On the undriven side of a tracked pool cleaner, the rubber track loops over a free wheel at the top. That wheel is this job.

Positions are along its axle, outward from the machine's middle. The track lies from 158 to 185 mm. Its band is 3 mm thick, with cogs 3.2 mm high on the inside, and the loop is laid out for the band's underside to run at 24.2 mm radius. Two ball bearings 20 x 32 x 7 sit with their outer rings in fixed seats, from 151 and from 184 mm; the inner rings are yours to carry. The inner seat is a boss 36.7 mm across that reaches out to 158 mm, from a wall at 154 mm. The outer seat is a boss 36.4 mm across that reaches in to 184 mm. Track tension loads the wheel with about 100 N at 75 rpm, under water with grit. The track must not wander inward.

Nothing is driven here, so the wheel needs no teeth: the cogs' tips run on a plain rim. Taking 3.2 mm of cog off the 24.2 mm radius makes that rim 41.9 mm across.

I mould it in acetal as rim, web and hub. The 3 mm web stands in the middle of the track, halfway between the bearings, so each carries about 50 N. Six ribs on either side tie the hub to the rim, and their steps are the shoulders for the inner rings. The hub's ends are 20.08 mm across, a light press in the bearings.

Both sides are cored out. On the inner side the fixed boss reaches into that hollow with about 0.5 mm all round, which saves width. On the outer side the rim ends at 184.5 mm, so it reaches 0.5 mm over the other boss, with about 0.6 mm all round.

A flange of 57 mm on the inner edge stands 1.5 mm higher than the back of the band and keeps the track from wandering. It clears the wall by 1.2 mm. The mould parts and is gated there.

CAD program (CadQuery, mm):

```python
"""Centre idler."""

from math import pi, radians, tan
import cadquery as cq

LOW_DRAFT = 0.6  # on ribs, bores and deep cores
TRACK_X, TRACK_W, TRACK_T = 158, 27, 3  # inner edge, width, band
COG_PITCH = 10.75
COG_H = 3.2
PULLEY_TEETH = 15
PULLEY_R = PULLEY_TEETH * COG_PITCH / (2 * pi) - TRACK_T / 2  # under the band
PLATE_X = 151  # inner face of a side frame
PULLEY_BEARING, PULLEY_BEARING_X = (20, 32, 7), (PLATE_X, 184)
GRIP = 0.08


def lean(height, angle=LOW_DRAFT):
    """What a drafted wall gives way over its height."""
    return abs(height) * tan(radians(angle))


PULLEY_FLANGE_R, PULLEY_FLANGE_X = PULLEY_R + 4.5, TRACK_X - 2.8


def spokes(body, count, r0, r1, x0, x1):
    """Drafted ribs between a hub and its rim, from the web at x0 to x1."""
    e = lean(x1 - x0)
    rib = (
        cq.Workplane("YZ", origin=(x0, (r0 + r1) / 2, 0))
        .rect(r1 - r0, 2)
        .workplane(offset=x1 - x0)
        .rect(r1 - r0 - 2 * e, 2 - 2 * e)
        .loft(ruled=True)
    )
    for k in range(count):
        body = body.union(rib.rotate((0, 0, 0), (1, 0, 0), k * 360 / count))
    return body


def centre_wheel():
    """Flanged wheel at the top of a track's loop. The idler runs on two bearings."""
    hub, (first, second), width = PULLEY_BEARING[0] / 2 + GRIP / 2, PULLEY_BEARING_X, PULLEY_BEARING[2]
    web, inside = TRACK_X + TRACK_W / 2, PULLEY_R - COG_H - 2.1
    left, right = web - 1.5, web + 1.5  # faces of the web
    rim_x0, rim_x1 = TRACK_X - 0.3, TRACK_X + TRACK_W - 0.5
    rim, core = PULLEY_R - COG_H, inside - 0.15
    end = second + width

    # half section: (x, radius)
    profile = [
        (left, 0),
        (left, hub - 2.8 - lean(left - first)),
        (first, hub - 2.8),
        (first, hub - 0.5),
        (first + 0.5, hub),
        (first + width, hub),
        (left, hub + 0.3 * (left - first - width) / (web - first - width)),
        (left, core),
        (PULLEY_FLANGE_X, core + lean(left - PULLEY_FLANGE_X)),
        (PULLEY_FLANGE_X, PULLEY_FLANGE_R),
        (rim_x0, PULLEY_FLANGE_R),
        (rim_x0, rim),
        (rim_x1, rim - lean(rim_x1 - rim_x0)),
        (rim_x1, core + lean(rim_x1 - right)),
        (right, core),
        (right, hub + 0.3 * (second - right) / (second - web)),
        (second, hub),
        (end - 0.5, hub),
        (end, hub - 0.5),
        (end, hub - 3 + lean(end - right)),
        (right, hub - 3),
        (right, 0),
    ]
    wheel = cq.Workplane("XY").polyline(profile).close().revolve(360, (0, 0, 0), (1, 0, 0))

    wheel = spokes(wheel, 6, hub - 1, inside + 0.6, web, second - 1)
    wheel = spokes(wheel, 6, hub - 1, hub + 1.7, web, second)  # the ribs' steps are the shoulders of the inner rings
    wheel = spokes(wheel, 6, hub - 1, inside + 0.6, web, first + width + 1)
    wheel = spokes(wheel, 6, hub - 1, hub + 1.7, web, first + width)
    return wheel


result = centre_wheel()
```
